Fingers must be kept out of a toothed belt between a motor and the conveyor roller above it. 800 guards a year.

Datum: the motor's axis at the side plate's face. The roller's axis is 66 mm outboard and 79 mm up. The toothed belt runs 3.5 to 18.5 mm from the plate. The conveyor belt, 30 mm in radius round the roller, starts 22 mm from the plate and could draw a finger in.

The motor has a 60 mm square flange, a 50 mm pilot and four M5 screws on a 70 mm circle. It hangs on four 35 mm standoffs from the plate, and slides ±2.5 mm along the line to the roller; moving it away tensions the belt.

A cross member's underside is 85 mm up, 7 to 47 mm inboard, and a lid closes the top at 107 mm, sloping down to 91 mm at its end, 95 mm outboard. A spine lies 72 mm inboard; keep space for a key. Stay within 113 mm outboard. Hands will touch the edges.

I fold a tray from 1.5 mm 5052 sheet, with its open side toward the plate and 1 mm clear of it. Its floor is clamped between standoffs and motor flange, so the guard needs no screws of its own. A 50.6 mm hole passes the pilot.

The inboard wall stands 35 mm from the axis, which leaves 37 mm for a key. Beside the toothed belt it rises to 82 mm, just under the cross member. The outboard wall slants out to the roller. Beside the conveyor belt it goes on up to 104 mm as a strip that ends 20 mm from the plate, 2 mm short of that belt.

Under the roller, a 12 mm lip leans toward the conveyor belt and stops about 3 mm from it, too little for a finger. The guard moves with the motor. This gap hardly changes, but the floor's edge, 4 mm under the conveyor belt's lower run, and the inboard wall's, 5 mm under it, sink by up to 1.9 mm as the motor moves away from the roller, so all three gaps are checked after tensioning.

Laser and brake make the shape. Tumbling takes off the sharp edges before powder coating.

The model, in build123d:

```python
"""Belt guard. A tray round the toothed belt, clamped under the motor's flange; the side plate closes its open side.

Drawn where it stands in the robot: outboard is -x, y is the height above the ground, and z runs away from the side plate, whose face is z = 14. The motor's axis is at x = -176.8, y = 630.1.
"""

import math
from build123d import *

CLEARANCE = {3: 3.4, 4: 4.5, 5: 5.5, 6: 6.6, 8: 9}  # holes for screws
MOTOR_PILOT = 50
MOTOR_CIRCLE = 70
PLATE_T = 10
INNER_X = 4
PLATE_Y = 274
ROLLER_Y = 243
ROLLER_Z = 709
TOOTH_PITCH = 5
BELT_TEETH = 66
MOTOR_TEETH = 17
ROLLER_TEETH = 32
MOTOR_POST_L, MOTOR_BEARING, HANGER_HALF = 35, 40, 35  # the motor hangs so many degrees inboard of plumb, with room for a key between it and the spine
GUARD_T, GUARD_X, GUARD_KNEE, GUARD_LEAN = 1.5, (15, 34), 686, 38  # the cover at the roller runs on down over the motor's pulley
GUARD_TOPS = (734, 675, 712)  # before the roller, under the belt, and inboard
GUARD_LIP, GUARD_LIP_LEAN, GUARD_CORNER = 12, 10, 8  # under the roller the tray's wall and floor rise toward the conveyor belt, so that it draws no finger in
MOTOR_X = INNER_X + PLATE_T + MOTOR_POST_L + GUARD_T


def sin(angle):
    return math.sin(math.radians(angle))


def cos(angle):
    return math.cos(math.radians(angle))


def tan(angle):
    return math.tan(math.radians(angle))


def rounded(corners):
    """A face through the corners (x, y) or (x, y, radius)."""
    with BuildSketch(mode=Mode.PRIVATE) as sketch:
        points = [c[:2] for c in corners]
        clockwise = sum(a[0] * b[1] - a[1] * b[0] for a, b in zip(points, points[1:] + points[:1])) < 0
        Polygon(*(points[::-1] if clockwise else points), align=None)
        for x, y, radius in [c for c in corners if len(c) > 2 and c[2]]:
            fillet(sketch.vertices().sort_by_distance((x, y, 0))[0], radius)
    return sketch.sketch.face()


def folded(line, thickness):
    """The section of a sheet that lies to the left of this line, folded with a radius of its thickness."""
    points = [Vector(p) for p in line]
    ways = [(b - a).normalized() for a, b in zip(points, points[1:])]
    near, far = [], []
    for point, a, b in zip(points, [ways[0], *ways], [*ways, ways[-1]]):
        turn = a.cross(b).Z
        radii = (2 * thickness, thickness) if turn > 1e-6 else (thickness, 2 * thickness) if turn < -1e-6 else (0, 0)
        across = point + Vector(-(a + b).Y, (a + b).X) * (thickness / (1 + a.dot(b)))
        near.append((point.X, point.Y, radii[0]))
        far.append((across.X, across.Y, radii[1]))
    return rounded(near + far[::-1])


def ring(diameter, count, start=0):
    return [(diameter / 2 * cos(start + 360 * k / count), diameter / 2 * sin(start + 360 * k / count)) for k in range(count)]


PITCH_RADII = [teeth * TOOTH_PITCH / (2 * math.pi) for teeth in (MOTOR_TEETH, ROLLER_TEETH)]
STRAIGHTS = BELT_TEETH * TOOTH_PITCH - math.pi * sum(PITCH_RADII)
CENTRES = (STRAIGHTS + math.sqrt(STRAIGHTS**2 - 8 * (PITCH_RADII[1] - PITCH_RADII[0]) ** 2)) / 4
MOTOR_AT = (-ROLLER_Y + CENTRES * sin(MOTOR_BEARING), ROLLER_Z - CENTRES * cos(MOTOR_BEARING))
MOTOR_POSTS = [(MOTOR_AT[0] + y, MOTOR_AT[1] + z) for y, z in ring(MOTOR_CIRCLE, 4, 45)]
HANGER_LOW, HANGER_SIDE = MOTOR_AT[1] - HANGER_HALF, MOTOR_AT[0] + HANGER_HALF


def on_slant(z):
    """The point at this height on the outside of the guard's slanted wall."""
    return -PLATE_Y - GUARD_T + (GUARD_KNEE - z) * tan(GUARD_LEAN), z


(rim, reach), (front, top, inboard), bend = GUARD_X, GUARD_TOPS, 2 * GUARD_T
slant = [Vector(on_slant(z)) + Vector(bend / cos(GUARD_LEAN), 0) for z in (top, HANGER_LOW + bend)]
floor = [*slant, Vector(HANGER_SIDE - bend, HANGER_LOW + bend), Vector(HANGER_SIDE - bend, top)]
wall = folded([(1, MOTOR_X), (-bend, MOTOR_X), (-bend, rim)], GUARD_T)
lip = folded([(on_slant(top)[0] - GUARD_LIP * tan(GUARD_LIP_LEAN), top + GUARD_LIP), on_slant(top), on_slant(top - 10)], GUARD_T)
with BuildPart() as guard:
    with BuildSketch(Plane.XY.offset(MOTOR_X)):
        add(rounded([*[(p.X, p.Y) for p in floor], (slant[0].X + GUARD_CORNER, top), (slant[0].X, top + GUARD_CORNER, GUARD_T)]))
        with Locations(MOTOR_AT):
            Circle(MOTOR_PILOT / 2 + 0.3, mode=Mode.SUBTRACT)
        with Locations(MOTOR_POSTS):
            Circle(CLEARANCE[5] / 2, mode=Mode.SUBTRACT)
    extrude(amount=-GUARD_T)
    for a, b in zip(floor, floor[1:]):
        way = (b - a).normalized()
        extrude(Plane(a + way, x_dir=(-way.Y, way.X, 0), z_dir=way) * wall, (b - a).length - 2, dir=way)
    for line in ([(-PLATE_Y - GUARD_T, front), on_slant(GUARD_KNEE), on_slant(top - 10)], [(HANGER_SIDE, top - 10), (HANGER_SIDE, inboard)]):
        extrude(Pos(0, 0, rim) * folded(line, GUARD_T), reach - rim, dir=(0, 0, 1))
    extrude(Pos(0, 0, reach + GUARD_T) * lip, MOTOR_X - bend - reach - 2 * GUARD_T, dir=(0, 0, 1))

result = guard.part
```
